A drone's headlamp needs a body that keeps a 20 W LED dry at 150 m and cool. The LED is 13 mm across, with its leads through its back in a 2.8 mm cable, and its reflector is 22.4 mm across and ends 8.5 mm ahead of the LED's seat. A toughened glass, 28 x 3 mm, closes the front on an O-ring of 24.5 x 1.5 mm, held by a ring with an M29 x 0.75 thread, 31.5 mm outside, which reaches 7 mm back from the rear of the glass. At the back the body stands in a plastic cup 31.9 mm across, whose 2.4 mm floor has a 10.2 mm hole on the axis and a 2.2 mm hole 7.75 mm off it; an M10 x 1 nut, 5 mm high, goes behind. Proof pressure is 2.25 MPa. About 13 W must leave as heat into the water. Two lamps on each of 1,000 drones make 2,000 a year.

Heat decides the material: aluminium 6061-T6 carries it from the LED to the water, and anodising protects the surface. Everything but the pin hole is round, so the body is turned from bar.

The LED sits on a solid floor 7.2 mm thick, which spreads the heat to the 31.5 mm outside. Ahead of it a 22.6 mm bore takes the reflector.

The glass rests on a narrow metal rim, 16 mm from the back face. The O-ring lies round that rim on a step 1.15 mm lower, so tightening the ring squeezes it by 23% and no more. Outside pressure then presses the glass onto metal, not onto rubber. The reflector ends 8.5 mm ahead of the LED's seat, so the seat lies 8.8 mm behind the rim. Without those 0.3 mm to spare, a reflector a little long would hold the glass off the metal and press on the LED. A relief groove behind the thread lets the ring run fully home.

A threaded neck 9 mm long passes the cup's floor and the nut with 1.6 mm to spare. Its 4.2 mm bore leaves room to pot the cable. A blind 2 mm hole in the back holds a pin that stops the lamp turning while the nut is tightened.

The model, in build123d:

```python
"""Lamp body."""

import math
from build123d import *

LAMP_D = 31.5
LAMP_THREAD = 29
LAMP_BORE = 22.6
LAMP_L = 16
NECK_BORE = 4.2
NECK_D = 10
NECK_L = 9
CLOCK_PIN = (2, 6, 7.75, 2)  # keeps the lamp from turning in its cup: diameter, length, radius, height
CUT = Mode.SUBTRACT


def tan(degrees):
    return math.tan(math.radians(degrees))


def outline(*runs, on=Plane.XZ):
    """A closed sketch through points. A list of three points is an arc, a longer one a smooth curve."""
    runs = [[on.from_local_coords(p) for p in (r if isinstance(r, list) else [r])] for r in runs]
    edges = []
    for run, after in zip(runs, runs[1:] + runs[:1]):
        if len(run) > 2:
            edges.append(Edge.make_three_point_arc(*run) if len(run) == 3 else Edge.make_spline(run))
        if (after[0] - run[-1]).length > 1e-6:
            edges.append(Edge.make_line(run[-1], after[0]))
    return Face(Wire(edges))


def downward(x, y, z):
    return Plane((x, y, z), x_dir=(1, 0, 0), z_dir=(0, 0, -1))


def turned(*runs, at=Plane.XY):
    return at.location * Solid.revolve(outline(*runs), 360, Axis.Z)


def drilled(d, depth, at):
    """A blind hole into the face at, and the drill's point beyond it."""
    return turned((0, 1), (d / 2, 1), (d / 2, -depth), (0, -depth - d / 2 * tan(31)), at=at)


def clock_plane():
    """On the back of the lamp body, where its pin stands."""
    return downward(0, CLOCK_PIN[2], 0)


def neck():
    """The threaded neck that a nut holds to the cup's floor."""
    r = NECK_D / 2
    return [(r - 0.7, -NECK_L), (r, -NECK_L + 0.7), (r, 0)]


CLOCK_DEEP = CLOCK_PIN[1] - CLOCK_PIN[3] + 1


def lamp_profile(grooves=True):
    r, thread = LAMP_D / 2, LAMP_THREAD / 2
    relief = [(thread - 0.55, 8.6), (thread - 0.55, 10.1), (thread, 10.1)] if grooves else [(thread, 8.6)]
    return [*neck(), (r - 0.4, 0), (r, 0.4), (r, 8.6), *relief, (thread, LAMP_L - 1.65), (thread - 0.5, LAMP_L - 1.15), (12.25, LAMP_L - 1.15), (12.25, LAMP_L)]


LED_Z = 7.2  # the LED's seat, so deep that the reflector ends 0.3 short of the glass

with BuildPart() as lamp:
    revolve(outline((NECK_BORE / 2, -NECK_L), *lamp_profile(), (LAMP_BORE / 2, LAMP_L), (LAMP_BORE / 2, LED_Z), (NECK_BORE / 2, LED_Z)), Axis.Z)
    add(drilled(CLOCK_PIN[0], CLOCK_DEEP, clock_plane()), mode=CUT)

result = lamp.part
```
